Background: the palm half closes a toy robot's hand and lets a hinged thumb come out. Datum: wrist plane on the hand's axis, X toward the thumb; sizes in mm.

Requirements:
- Meet the back half on a flat seam to 26.8 from the wrist, then on a slope that rises 14.5 into the palm side by 29.8.
- Take the back half's screw boss at X −1.5, 17 from the wrist, and its 1.8 rim pin at X −8.9, 8 from the wrist.
- Complete the wrist, which turns in a 9.2 bore behind a shoulder 2.9 in. A rubber pad in the forearm, its face 6.1 from the wrist's axis, brakes it on a 13 flange.
- Carry the thumb: 5.8 wide, stem 4.2 thick, pegs 2.6 diameter and 1.5 long, middle at X 7.6, axis along X in the seam, 12 from the wrist. It swings 48°, from 33° toward the wrist when open to 15° toward the fingers, both from square to the seam, and must stop when open.
- The thumb has to go in before the hand is closed.
- Hold a 10 g accessory between fingers and thumb.
- Supply 200,000 pieces a year.

The thumb has pegs on both sides and a hooked end, so it cannot be pushed in from outside. I cut a window through the palm, 6 mm wide for the 5.8 mm thumb. The thumb is threaded through it from the seam side until its pegs drop into half bores of 2.8 mm, and the back half then traps them. The window's end leans at the angle of the open thumb and stops it face to face.

The inner side of the curled fingers belongs to this half, which rises to 16 mm from the seam there. Hollowing it from behind keeps the wall near 1.7 mm, so the fingers do not sink as they cool.

Half of the 9 mm wrist neck and its 13 mm flange are moulded on. The screw's head lies in a well in the palm, which leaves the back of the hand clean. The piece is injection-moulded ABS, tough enough for a part that is always gripped.

The part in FreeCAD (millimetres):

```python
"""Hand palm right."""

import math
import FreeCAD as App
import Part
from FreeCAD import Vector

LIMB_WALL = 1.5
DRAFT, PIN_DRAFT = (math.tan(math.radians(a)) for a in (1.2, 1))
FAR = 45  # beyond the outside of every shell
CLEAR_D = 2.5
WELL_D = 5
WELL_BOSS_D, SPIGOT_D, SPIGOT_H, SEAT_H = 7.4, 4, 1, 2.6
DOWEL_D, DOWEL_H, DOWEL_PLAY, DOWEL_BOSS = 1.8, 2.2, 0.1, 3.8  # rim pins keep each seam flush; the boss is round the pin's hole
PLAY = 0.2
THUMB_RANGE = (-15, 33)
HAND_DOWELS = [(-8.9, 8)]
WRIST_D, WRIST_FLANGE_D, WRIST_FLANGE = 9, 13, (-5.4, -3.2)
HAND_BEND, HAND_TIP = (26.8, 0), (29.8, -14.5)
HAND_PALM = [(0.2, 8.5, 7, 0, 4, 4), (5, 11.3, 8, 0, 4, 3.5), (13, 12.4, 7, 0, 3.5, 3), (21, 12.4, 4.6, 0, 2, 2), (24.3, 12.35, 13.5, 0, 1.5, 3), (HAND_BEND[0], 12.2, 16, 0, 1.5, 1.5),
             (HAND_TIP[0], 11.9, 15.8, -HAND_TIP[1], 0.8, 0.6)]
PALM_ROOM = [(1.9, 7.5, 5.6, -1, 3.2, 3.2), (5.5, 9.7, 6.3, -1, 3.2, 2.8), (13, 10.7, 5.3, -1, 2.8, 2.4), (22.2, 10.7, 2.9, -1, 1.3, 1.3), (25.8, 10.7, 12.6, -1, 1, 2), (27.4, 10.7, 14.2, -1, 1, 1), (30.5, 10.6, 14.1, -1, 1, 1)]
KNUCKLE_Y, KNUCKLE = 23, [(0, 11.5), (3.7, 11.5), (3.5, 13.2), (2.4, 13.4), (2, 14.2), (0, 14.7)]
HAND_SCREW = (-1.5, 17)
THENAR = [(10.6, 6), (12.3, 5.5), (13.8, 9), (13.8, 15), (12.6, 17.5), (10.6, 17)]
THUMB_AT, THUMB_W, THUMB_PEG, THUMB_STEM = (7.6, 12), 5.8, (2.6, 1.5), (-18, 2.1)  # pivot, width, peg, the stem's angle and half thickness
THUMB_PEG_L, THUMB_PEG_D = THUMB_PEG[1], THUMB_PEG[0]
GATE_ROOM = 0.6  # beyond the end of each peg, so that the gate's vestige turns clear of the hand
THUMB_WAY = (-4.6, 8.6)  # the palm's window, from the pivot


def turn(point, angle):
    c, s = math.cos(math.radians(angle)), math.sin(math.radians(angle))
    return (point[0] * c - point[1] * s, point[0] * s + point[1] * c)


def rect(x0, x1, y0, y1):
    return [(x0, y0), (x1, y0), (x1, y1), (x0, y1)]


def grown(outline, by):
    """The outline with each side moved outward."""
    n = len(outline)
    way = math.copysign(1, sum(outline[i - 1][0] * outline[i][1] - outline[i][0] * outline[i - 1][1] for i in range(n)))
    normals = [Vector(b[1] - a[1], a[0] - b[0], 0).normalize() * way for a, b in zip(outline, [*outline[1:], outline[0]])]
    moves = [(normals[i - 1] + normals[i]) * (by / (1 + normals[i - 1].dot(normals[i]))) for i in range(n)]
    return [(x + m.x, y + m.y) for (x, y), m in zip(outline, moves)]


def polygon(points):
    return Part.Face(Part.makePolygon([Vector(p) for p in (*points, points[0])]))


def solid_of(faces):
    solid = Part.makeSolid(Part.makeShell(faces))
    if solid.Volume < 0:
        solid.reverse()
    return solid


def polyhedron(*rings):
    polygons = [rings[0], rings[-1], *([a[i - 1], a[i], b[i], b[i - 1]] for a, b in zip(rings, rings[1:]) for i in range(len(a)))]
    return solid_of([polygon(p) for p in polygons])


def block(outline, root, tip, draft=DRAFT):
    """A drafted prism along Z that has this outline at its tip."""
    return polyhedron([(*p, tip) for p in outline], [(*p, root) for p in grown(outline, draft * abs(root - tip))])


def across(profile, x0, x1):
    """A prism along X of a profile in (y, z)."""
    return polyhedron(*([(x, *p) for p in profile] for x in (x0, x1)))


def peg(at, d, root, tip):
    """A drafted round along Z that has this diameter at its tip."""
    length = root - tip
    return Part.makeCone(d / 2, d / 2 + PIN_DRAFT * length, length, Vector(*at, tip))


def bar(start, end, d):
    way = Vector(end) - Vector(start)
    return Part.makeCylinder(d / 2, way.Length, Vector(start), way)


def turned(profile, at=(0, 0), heading=90):
    """A profile of (radius, length) revolved about a line in the parting face: the half above it."""
    section = polygon([(*(a + b for a, b in zip(at, turn((length, r), heading))), 0) for r, length in profile])
    return section.revolve(Vector(*at, 0), Vector(*turn((1, 0), heading), 0), 180)


def spun(profile, at=(0, 0)):
    """A profile of (radius, z) revolved about Z."""
    return polygon([(at[0] + r, at[1], z) for r, z in profile]).revolve(Vector(*at, 0), Vector(0, 0, 1), 360)


def bore(at, d, bottom, lead):
    """A straight hole up from the parting with a lead-in at its mouth."""
    r = d / 2
    return spun([(0, -0.1), (r + lead + 0.1, -0.1), (r, lead), (r, bottom), (0, bottom)], at)


def plate(outline, top, bevel=(0.7, 1)):
    """An armour plate that stands on the parting: a flat top, and a bevel (wide, deep) round it."""
    wide, deep = bevel
    ring = lambda by, z: [(x, y, z) for x, y in grown(outline, by)]
    return polyhedron(ring(-wide, top), ring(0, top - deep), ring(DRAFT * (top - deep), 0))


def section(poles, degree=2):
    """A half section across Y: a smooth arch inside the points."""
    spans = len(poles) - degree
    curve = Part.BSplineCurve()
    curve.buildFromPolesMultsKnots(poles, [degree + 1] + [1] * (spans - 1) + [degree + 1], list(range(spans + 1)), False, degree)
    return curve.toShape()


def lofted(sections):
    """The solid under a loft of arches, shut by flat ends and a flat parting face."""
    arches = [section(poles) for poles in sections]
    skin = Part.makeLoft([Part.Wire([a]) for a in arches], False, True)
    ends = [Part.Face(Part.Wire([arches[i], Part.makeLine(sections[i][-1], sections[i][0])])) for i in (0, -1)]
    base = [polygon([a[0], a[-1], b[-1], b[0]]) for a, b in zip(sections, sections[1:])]
    return solid_of([*skin.Faces, *ends, *base])


def hand_body(rows, radius=1.5):
    """Half of a faceted body through rows (y, half width, top, parting, chamfer across and deep), with rounded creases."""
    sections = []
    for k, (y, w, top, base, a, d) in enumerate(rows):
        side = [(w, base), (w - DRAFT * (top - d - base), top - d), (w - a - DRAFT * (top - base), top)]
        corners = [Vector(-x, y, z) for x, z in side] + [Vector(x, y, z) for x, z in reversed(side)]
        points = [corners[0]]
        for before, corner, after in zip(corners, corners[1:], corners[2:]):
            ease = [corner + (p - corner) * min(radius / (p - corner).Length, 0.3) for p in (before, after)]
            points += [ease[0], corner, ease[1]]
        points.append(corners[-1])
        shear = DRAFT * ((k == 0) - (k == len(rows) - 1))
        sections.append([Vector(p.x, y + shear * (p.z - base), p.z) for p in points])
    return lofted(sections)


def screw_hole(screw):
    socket, r = (SPIGOT_D + PLAY) / 2, CLEAR_D / 2
    return spun([(0, -1), (socket + 0.3, -1), (socket + 0.3, 0), (socket, 0.3), (socket, SPIGOT_H), (r, SPIGOT_H), (r, SEAT_H),
                 (WELL_D / 2, SEAT_H), (WELL_D / 2 + PIN_DRAFT * FAR, FAR), (0, FAR)], screw)


def dowel_bosses(places):
    """The bosses round the dowel holes, each with its seam buried in the side wall."""
    return [peg(at, DOWEL_BOSS, FAR, -1).rotated(Vector(*at, 0), Vector(0, 0, 1), 180) for at in places]


def dowel_holes(places):
    return [bore(at, DOWEL_D + DOWEL_PLAY, DOWEL_H + 0.5, 0.3) for at in places]


def thumb_window():
    """The slot in the palm through which the thumb is threaded; its end stops the thumb as it opens."""
    (x, y), (angle, half), far = THUMB_AT, THUMB_STEM, THUMB_WAY[1]
    swing = math.radians(angle + THUMB_RANGE[0])
    edge = lambda depth: (y + depth * math.tan(swing) - (half + 0.04) / math.cos(swing), depth)
    return across([edge(3), (y + far, 3), (y + far + 0.15, 12), edge(12)], x - THUMB_W / 2 - 0.1, x + THUMB_W / 2 + 0.1)


def thumb_pocket():
    (x, y), half = THUMB_AT, THUMB_W / 2 + 0.12
    return block(rect(x - half, x + half, y + THUMB_WAY[0], y + THUMB_WAY[1] - 0.1), -1, 3.3, PIN_DRAFT)


def hand_bores():
    (x, y), (d, length) = THUMB_AT, THUMB_PEG
    reach = THUMB_W / 2 + length + GATE_ROOM
    return [bar((0, 2.5, 0), (0, WRIST_FLANGE[0] - 1, 0), WRIST_D - 2 * LIMB_WALL), bar((x + reach, y, 0), (x - reach, y, 0), d + PLAY)]


def hand_palm():
    (low, high), (x, y), r = WRIST_FLANGE, THUMB_AT, WRIST_FLANGE_D / 2
    half = hand_body(HAND_PALM)
    half = half.fuse(turned([(0, low), (r, low + 0.1), (r, high - 0.05), (WRIST_D / 2, high), (WRIST_D / 2, 1), (0, 1)]))
    half = half.fuse([turned(KNUCKLE, (0, KNUCKLE_Y), heading) for heading in (0, 180)])
    half = half.fuse(plate(THENAR, 9.5, bevel=(0.9, 2.5))).removeSplitter()
    inside = [peg(HAND_SCREW, WELL_BOSS_D, FAR, 0), block(rect(x - THUMB_W / 2 - 1.7, x - THUMB_W / 2 - 0.2, y - 3, y + 3), FAR / 4, -2, PIN_DRAFT),
              block(rect(x + THUMB_W / 2 + 0.2, 14, y - 3, y + 3), FAR / 4, -2, PIN_DRAFT), *dowel_bosses(HAND_DOWELS)]
    half = half.cut(hand_body(PALM_ROOM).cut(inside))
    half = half.cut(thumb_pocket())
    for tool in [*hand_bores(), thumb_window(), screw_hole(HAND_SCREW), *dowel_holes(HAND_DOWELS)]:
        half = half.cut(tool)
    return half.removeSplitter()


result = hand_palm()
Part.show(result)
```
